In a welding positioner, the work hangs in a cradle between two end frames. At the driven end, a short round tube on the turning axis brings in torque and support. This piece joins that tube to the frame.

- Datum: the turning axis. The frame is welded of 30 mm square bar. Its centre lines run through the corners (±205, -137) and (±178, 133), across and up.
- Tube: 120 mm outside, 6 mm wall, centred on the axis, on the side away from the frame.
- Loads: 1,000 N m of peak torque, and up to 900 N m of bending from the loaded cradle, which reverses as it turns.
- The cradle turns past a light curtain, so stay within 300 mm of the axis.
- All joints are welded.
- 400 a year.

Bending sets the thickness. Round a 120 mm tube, 900 N m make a line force of 900,000 / (π × 60²) = 80 N/mm. The plate carries it over the 77 mm from the tube down to the sill's centre line. Held at both edges, a strip sees 80 × 77 / 2 = 3,080 N mm per mm of width. An 8 mm sheet would reach 289 MPa, above the yield point of S235. At 15 mm it is 82 MPa. A full turn reverses it, so the toe of the tube's weld swings through 164 MPa. That does not last for ever: at fatigue class 71 it allows 2,000,000 × (71 / 164)³ = 160,000 turns under full load. The toe must be searched for cracks well before then.

The outline follows the frame's centre lines, 8 mm further out. That leaves 7 mm of each bar uncovered, as a ledge for the fillet weld all round. The rounded corners lie 255 mm from the axis.

It is a flat laser-cut plate without holes. The tube is placed by the welding jig, so the cheek needs no machining.

The model, in CadQuery:

```python
"""Head cheek."""

import cadquery as cq

RAIL_HALF = 205
RAIL_LEVEL = -137
CRADLE_TOP = 133
TOP_HALF = {"tail": 62, "head": 178}
CHEEK_THICK, CHEEK_MARGIN = 15, 8


def cheek(end):
    return (
        cq.Workplane("XY")
        .polyline([
            (-RAIL_HALF, RAIL_LEVEL),
            (RAIL_HALF, RAIL_LEVEL),
            (TOP_HALF[end], CRADLE_TOP),
            (-TOP_HALF[end], CRADLE_TOP),
        ])
        .close()
        .offset2D(CHEEK_MARGIN, "arc")
        .extrude(CHEEK_THICK)
    )


result = cheek("head")
```
